A robotic mower's cover sits on four ball studs and must pull off by hand for service. This part joins the cover to one stud. Heights count from the ball's centre.

- Ball: 10 mm, steel, on a 5.2 mm neck. The stud's collar is 11 mm wide, and its top lies 6.7 mm below the centre.
- Cover: a moulded boss, cored for a 2.9 x 9.5 mm thread-forming screw, with its face 13 mm above the centre.
- When the cover is pushed aside, the stud leans by about 20 degrees.
- If someone lifts the mower by its cover, each joint carries 21 N and must hold with a wide margin.
- Damp, dust, frost; the joint must snap many times without cracking.
- Four to a mower: 80,000 a year.

Snapping on and off many times asks for a material that stretches, not one that bends a little and then cracks. TPU does that, and it needs no separate spring or clip.

The seat is a 10 mm sphere that reaches 35 degrees below the ball's middle. There the mouth is 8.2 mm wide, so it must stretch by 22% to pass the ball. I estimate about 200 N to pull it off, against the 21 N it carries; a test has to confirm that. All four at once would take 800 N, too much by hand, so the cover has to come off corner by corner, with the chassis held down; the test has to include this.

Below the lip the mouth flares to 11.6 mm. This guides the ball in and leaves the neck room to lean. The socket ends 1.2 mm above the stud's collar, which touches its rim at about 11 degrees. The rest of the 20 degrees has to squeeze the soft rim, and that needs a test too.

The screw goes in through the mouth. Its head lies in a 6.4 mm well above the ball, on a floor 2.5 mm thick. The part is round, and its undercut strips off the core, so the mould needs no slides.

The part in OpenSCAD (millimetres):

```openscad
// Ball socket. SOCKET_Z and POST_Z count from the ground; the part's own z counts from POST_Z, so the ball's centre lies at z = 61.

$fn = 96;

SOCKET_Z = 229;
POST_Z = 155;
BALL_Z = 61;

top = SOCKET_Z - POST_Z;
z = BALL_Z;
steps = 24;
arc = [for (i = [0:steps]) let (a = -35 + (48 + 35) * i / steps) [5 * cos(a), z + 5 * sin(a)]];

module socket() {
    rotate_extrude()
        polygon(concat(arc, [
            [3.2, top - 2.5], [1.7, top - 2.5], [1.7, top], [5.6, top],
            [6, z + 6], [7.6, z + 1], [7.8, z - 5.5], [5.8, z - 5.5]
        ]));
}

socket();
```
